- Skin for half of a robot's leg; two of these pieces close round each leg. They go on last, when the leg is already bolted between foot and hip, and come off for access to its bolts and leads.
- Datum: the leg's vertical axis, heights from the floor.
- Two posts stand left and right. Their outer faces are 68.2 mm from the axis, each with M4 threads on its middle line at heights 177, 217 and 257.
- Brackets inside fill 134 mm across and 140 mm front to back.
- The foot's top is at 145 and has an opening of 137 × 144 that must not show. The hip plate's underside is at 290. From 103 mm behind the axis, the lip of a torso panel hangs down to 289.1 and its screw heads to 286.9. This panel is fitted after the shells, and must come off before a back half can be drawn out.
- Visitors touch it; it carries no load.
- 20 pieces a year.

A one-piece sleeve can't go over a leg that is bolted at both ends, so the skin is split into front and back. I make both halves the same piece, turned half round: one drawing and one bending program.

Each half is a U of 0.91 mm aluminium sheet, laser cut and folded twice. Together they measure 140 × 150 mm, which covers the opening in the foot. One side wall is set in by a sheet's thickness, so each half laps over the other on one side and under it on the other. Both sheets then lie flat on the post: 68.2 + 2 × 0.91 = 70 mm.

The side walls run 10 mm past the middle. The same three screws on each side therefore pass both halves and need no joint of their own. At 144 mm high, the shell clears foot and hip by 0.5 mm each. Its edges are broken by 0.2 mm.

The model, in CadQuery:

```python
"""Leg shell. Two make a leg: each laps over the other on one side."""

import cadquery as cq

SKIN, PLATE, HEAVY = 0.91, 1.9, 3.04  # aluminium 5052
BEND = {SKIN: 1, PLATE: 2.5, HEAVY: 4}  # inside radius
CORNER = {t: r + t for t, r in BEND.items()}  # outside radius
EDGE_BREAK = 0.2  # brushed onto the cut edges of large sheets that a hand meets; small ones are tumbled
CLEAR = {2: 2.4, 3: 3.4, 4: 4.5, 5: 5.5, 6: 6.6}

FOOT_TOP = 145
LEG_W, LEG_D, LEG_LAP, LEG_GAP, HIP_Z = 140, 150, 10, 0.5, 290
LEG_SCREW_Z = (177, 217, 257)

left, right = -LEG_W / 2, LEG_W / 2 - SKIN
back = -LEG_D / 2

shell = (
    cq.Workplane("XY", origin=(0, 0, FOOT_TOP + LEG_GAP))
    .polyline([
        (left, LEG_LAP),
        (left, back),
        (right, back),
        (right, LEG_LAP),
        (right - SKIN, LEG_LAP),
        (right - SKIN, back + SKIN),
        (left + SKIN, back + SKIN),
        (left + SKIN, LEG_LAP),
    ])
    .close()
    .extrude(HIP_Z - FOOT_TOP - 2 * LEG_GAP)
)
shell = shell.edges("|Z and >>Y[1]").fillet(BEND[SKIN])
shell = shell.edges("|Z and <Y").fillet(CORNER[SKIN])

# The outline on both faces, but not the short edges across the sheet
shell = shell.edges("(<Z or >Z or >Y) exc (|X and >Y)").chamfer(EDGE_BREAK)

screws = (
    cq.Workplane("YZ")
    .pushPoints([(0, z) for z in LEG_SCREW_Z])
    .circle(CLEAR[4] / 2)
    .extrude(LEG_W, both=True)
)

result = shell.cut(screws)
```
